- Top flange of a small vacuum-tight cup for an air-sensitive liquid. It bolts to a lid over a copper gasket.
- Datum: sealing face, depths measured down.
- CF40 joint: 69 to 70 mm outside, 12.7 thick; six 6.7 holes on 58.7; recess 48.3, floor 1.2 deep; knife edge 41.9 across at 0.65 deep, outer slope 20°.
- Cup tube from below: 38.1 outside, 34.8 bore, top end at 4.8 deep. The joint must be gas-tight and trap no gas on the vacuum side.
- Helium sprayed round the closed joint must reach the gasket's rim.
- Six M6 bolts at 9 N m; bake at 200 °C.
- The lathe has no face-grooving tool.
- 100 a year.

The standard fixes the sealing side, so the free choices are the tube joint, the leak path and how to cut the knife edge.

The flange is 304L, turned from bar to 69.3 mm. A 38.2 socket, 7.9 deep, takes the tube from below and stops its end on a shoulder, with 3.6 mm of metal left up to the recess floor. The weld runs round the 34.8 bore from inside. The thin gap behind it opens to air, so it traps nothing on the vacuum side.

Two radial slots, 1.5 wide, run from the recess out through the rim, midway between bolts. At 2.4 deep they pass under the recess wall, which ends 1.8 down, so helium reaches the gasket.

With no face-grooving tool, both flanks of the knife are ground. The inner one stands at 70° and stays open to the wheel.

CAD program (build123d, mm):

```python
"""Cup flange."""

from math import radians, tan
from build123d import *

FLANGE_T = 12.7
BOLT_CIRCLE, BOLT_HOLE, BOLTS = 58.7, 6.7, 6
RECESS_D, FLOOR_DEPTH = 48.3, 1.2
KNIFE_D, KNIFE_DEPTH, KNIFE_SLOPE, KNIFE_BACK = 41.9, 0.65, 20, 70  # both flanks are ground, not turned
KNIFE_FOOT_D = KNIFE_D - 2 * (FLOOR_DEPTH - KNIFE_DEPTH) / tan(radians(KNIFE_BACK))
RECESS_DEPTH = KNIFE_DEPTH + (RECESS_D - KNIFE_D) / 2 * tan(radians(KNIFE_SLOPE))
RIM_CHAMFER, EDGE = 0.6, 0.3
CUP_FLANGE_D = 69.3
CUP_BORE = 34.8
CUP_SOCKET_D, CUP_SOCKET_DEPTH = 38.2, 7.9
SLOT_W, SLOT_L, SLOT_DEPTH, SLOT_ANGLE = 1.5, 12, 2.4, -60  # helium leak-test slots
UP = (Align.CENTER, Align.CENTER, Align.MIN)
DOWN = (Align.CENTER, Align.CENTER, Align.MAX)
bolt_places = PolarLocations(BOLT_CIRCLE / 2, BOLTS, start_angle=90).locations


def turned(*outline):
    """A solid of revolution about z, from (diameter, z) corners."""
    with BuildPart(mode=Mode.PRIVATE) as part:
        with BuildSketch(Plane.XZ):
            Polygon(*[(d / 2, z) for d, z in outline], align=None)
        revolve(axis=Axis.Z)
    return part.part


KNIFE = [(RECESS_D, -RECESS_DEPTH), (KNIFE_D, -KNIFE_DEPTH), (KNIFE_FOOT_D, -FLOOR_DEPTH)]


def cf40_blank(outside):
    """A blank CF40 flange, its sealing face up at z = 0."""
    with BuildPart(mode=Mode.PRIVATE) as flange:
        Cylinder(outside / 2, FLANGE_T, align=DOWN)
        chamfer(flange.edges().filter_by(GeomType.CIRCLE), RIM_CHAMFER)
        add(turned((0, 0), (RECESS_D, 0), *KNIFE, (0, -FLOOR_DEPTH)), mode=Mode.SUBTRACT)
        with Locations(Plane.XY, Plane.XY.offset(-FLANGE_T).rotated((180, 0, 0))), Locations(*bolt_places):
            CounterSinkHole(BOLT_HOLE / 2, BOLT_HOLE / 2 + EDGE, FLANGE_T / 2, 90)
    return flange.part


with BuildPart() as flange:
    add(cf40_blank(CUP_FLANGE_D))
    Hole(CUP_BORE / 2)
    with Locations((0, 0, -FLANGE_T)):
        Cylinder(CUP_SOCKET_D / 2, CUP_SOCKET_DEPTH, align=UP, mode=Mode.SUBTRACT)
    with BuildSketch():
        with PolarLocations((RECESS_D + SLOT_L) / 2, 2, start_angle=SLOT_ANGLE):
            SlotCenterToCenter(SLOT_L, SLOT_W)
    extrude(amount=-SLOT_DEPTH, mode=Mode.SUBTRACT)

result = flange.part
```
